- Holds a turning die disc on the jaw of a hand punch and serves as its axle.
- Heights are measured from the jaw's flat face.
- Disc: 4 mm bore through a hub 1.8 mm thick; above the hub a recess 5.8 mm across, up to the disc's top at 3 mm.
- Jaw: tapped through, 4.9 mm thick, with room for an M3 thread.
- The disc must turn freely by thumb while the screw stays tight.
- Loads: a sprung ball lifts the disc with about 4 N. The punching force goes into the jaw, not into this piece.
- It is driven from the side, between open jaws, with an offset screwdriver. Leather may slide over it.
- Damp workshop use; 4,000 a year.

Tight screw, free disc: that calls for a shoulder. It is 3.96 mm across in the 4 mm bore and 1.85 mm long against a 1.8 mm hub, so it bottoms on the jaw and leaves the disc 0.05 mm of float.

Below it, 4.5 mm of M3 shank stays inside the 4.9 mm jaw. The first millimetre is thread relief, so the shoulder can seat squarely; the remaining 3.5 mm is 1.2 diameters of thread, ample for a few newtons.

The head is 5.5 mm across, to turn inside the recess. Its rim lies below the disc's face, but the dome rises 0.95 mm above it. That height gives a 0.9 mm deep slot with 1.2 mm of metal under it, and the rounded top lets leather slide over, though it does lift it a little.

I turn it from 303 stainless, which cuts cleanly and resists damp, and saw the slot 0.6 mm wide.

The part in FreeCAD (millimetres):

```python
"""Disc screw. z = 0 is the underside of its head, 1.85 mm above the jaw's flat face."""

import math

import FreeCAD as App
import Part
from FreeCAD import Vector

DISC_T = 3
RECESS = 1.2
BORE_D = 4
DISC_HEAD = (5.5, 0.7, 2.1)
DRIVE_W = 0.6
DRIVE_DEPTH = 0.9
DISC_THREAD, DISC_PITCH, DISC_SCREW_L = 3, 0.5, 4.5           # ISO metric M3
AXLE_D, AXLE_L = BORE_D - 0.04, DISC_T - RECESS + 0.05        # the shoulder on which the disc turns
NECK = 1                                                      # thread relief


def dome_screw(size, shank):
    """A slotted dome on z = 0, over a shank of corners (radius, z) from the tip up."""
    d, rim, top = size
    half = math.atan2(top - rim, d / 2)                       # half the angle of the dome's arc
    dome_r = d / 2 / math.sin(2 * half)
    middle = Vector(dome_r * math.sin(half), 0, top - dome_r * (1 - math.cos(half)))

    dome = Part.Arc(Vector(0, 0, top), middle, Vector(d / 2, 0, rim)).toShape()
    corners = [(d / 2, rim), (d / 2, 0), *reversed(shank), (0, shank[0][1]), (0, top)]
    outline = Part.makePolygon([Vector(r, 0, z) for r, z in corners])
    profile = Part.Face(Part.Wire([dome, *outline.Edges]))
    body = profile.revolve(Vector(0, 0, 0), Vector(0, 0, 1), 360)

    slot = Part.makeBox(2 * d, DRIVE_W, 2 * DRIVE_DEPTH, Vector(-d, -DRIVE_W / 2, top - DRIVE_DEPTH))
    return body.cut(slot).removeSplitter()


def relief_d(d, pitch):
    return d - 1.4 * pitch


def threaded(d, pitch, tip, shoulder):
    """Corners of a thread with its chamfered tip and its relief."""
    r, root = d / 2, relief_d(d, pitch) / 2
    return [(root, tip), (r, tip + r - root), (r, shoulder - NECK), (root, shoulder - NECK), (root, shoulder)]


thread = threaded(DISC_THREAD, DISC_PITCH, -AXLE_L - DISC_SCREW_L, -AXLE_L)

result = dome_screw(DISC_HEAD, [*thread, (AXLE_D / 2, -AXLE_L), (AXLE_D / 2, 0)])
Part.show(result)
```
